A mower's wheel axle leaves its bearing housing here, and we need a part that keeps water out and the bearing in. Take the housing's flange face as zero, outward positive.

The flange is 64 x 52 with 6 mm corners and has screws for 4.2 mm threads at ±26 and ±20. A round housing, 42 mm across at its root and 41.7 mm near its end, stands 15 mm proud of it; the outer bearing (37 mm outside diameter) ends flush with its end. A 42 x 1.5 O-ring lies round the housing's root. The axle is 28 mm across there and runs in a 28 x 40 x 7 shaft seal. The turning wheel hub begins at 25.5 mm, so stay clear of it.

A side force on the wheel can pull the bearing outward with 100 N. Wet grass and splash water all year. 16,000 a year.

The part has two jobs on one axis, so it is a flanged cup, moulded in PA6-GF30 and parted under the flange.

Its bore, 42.2 mm at the mouth and 41.9 mm at the shoulder, slides over the tapered housing. A recess at its mouth, 1.15 mm deep, squeezes the 1.5 mm O-ring against the flange. Further in, a shoulder stops 0.2 mm short of the bearing and overlaps its outer ring by 1.5 mm. At 100 N that is about 0.6 MPa, so the plastic needs no metal ring.

The 40 mm seat for the shaft seal is moulded, as the seal's rubber coat makes up for small errors. The cap ends at 23.9 mm, which leaves 1.6 mm to the wheel hub.

The flange is 3 mm thick. Two gussets run from the cup toward its long ends and stiffen it between the screws.

The part in CadQuery (millimetres):

```python
"""Bearing cap. z runs outward along the axle; the housing's flange face, the brief's zero, lies at z = 16.5."""

import math
import cadquery as cq

SIDES = (1, -1)
WALL = 2.6
DRAFT = 1
CORNER_R = WALL / 2
SEAT_R = 0.4
RING_SEAT = 1.15
CLEAR = 4.5
GEARBOX_X, SOCKET_X = 133, 146
FLANGE_T = 3.5
CAP_T = 3
FLANGE_SCREWS = [(a * 26, b * 20) for a in SIDES for b in SIDES]
AXLE_BEARING = (25, 37, 7)
AXLE_BEARING_Z = (9.5, 24.5)
AXLE_END_PLAY = 0.2
AXLE_SEAL, AXLE_SEAL_Z = (28, 40, 7), 33


def slope(degrees):
    return math.tan(math.radians(degrees))


def rib(x0, x1, z0, z1, thick=1.6, draft=0.5):
    """A rib from x0 to x1, thick at its tip z1 and thicker at its root z0."""
    root = thick + 2 * (z1 - z0) * slope(draft)
    return (
        cq.Workplane("XY", origin=((x0 + x1) / 2, 0, z0))
        .rect(x1 - x0, root)
        .extrude(z1 - z0, taper=draft)
    )


def turned(points):
    """A half section (radius, z) turned about z."""
    return cq.Workplane("XZ").polyline(points).close().revolve(360, (0, 0), (0, 1))


SOCKET_Z = SOCKET_X - GEARBOX_X
FLANGE = (64, 52, 6)
PILOT_R, PILOT_END = 21, AXLE_BEARING_Z[1] + AXLE_BEARING[2]


def make_bearing_cap():
    foot, end = SOCKET_Z + FLANGE_T, AXLE_SEAL_Z + AXLE_SEAL[2] + 0.4
    bore, seal, shoulder = PILOT_R + 0.1, AXLE_SEAL[1] / 2, PILOT_END + AXLE_END_PLAY
    base = cq.Workplane("XY", origin=(0, 0, foot))

    # flange and boss
    length, width, radius = FLANGE
    plate = cq.Sketch().rect(length - 0.12, width - 0.12).vertices().fillet(radius - 0.06)
    cap = base.placeSketch(plate).extrude(CAP_T, taper=DRAFT)
    boss = cq.Workplane("XY", origin=(0, 0, foot)).circle(bore + WALL).extrude(end - foot, taper=2)
    cap = (
        cap.union(boss)
        .edges(cq.selectors.NearestToPointSelector((0, 0, foot + CAP_T)))
        .fillet(CORNER_R)
    )

    # ribs
    gusset = (
        cq.Workplane("XZ")
        .polyline([(22.5, foot + 1), (31, foot + 1), (31, foot + CAP_T + 1), (22.5, foot + 16)])
        .close()
        .extrude(2, both=True)
        .intersect(rib(20, 32, foot, foot + 17))
    )
    cap = cap.union(gusset).union(gusset.rotate((0, 0, 0), (0, 0, 1), 180))

    # seats for the ring, the bearing and the seal
    seats = turned([
        (0, foot), (bore + 2, foot), (bore + 2, foot + RING_SEAT), (bore, foot + RING_SEAT),
        (bore - 0.15, shoulder), (17, shoulder), (17, AXLE_SEAL_Z),
        (seal, AXLE_SEAL_Z), (seal, end - 0.5), (seal + 0.4, end), (0, end),
    ])
    seats = (
        seats.edges("%CIRCLE")
        .filter(lambda e: abs(e.radius() - (bore - 0.15)) < 1e-4)
        .fillet(SEAT_R)
    )
    cap = cap.cut(seats)

    # flange screws
    return (
        cap.faces("<Z")
        .workplane(origin=(0, 0, foot))
        .pushPoints(FLANGE_SCREWS)
        .hole(CLEAR)
    )


result = make_bearing_cap()
```
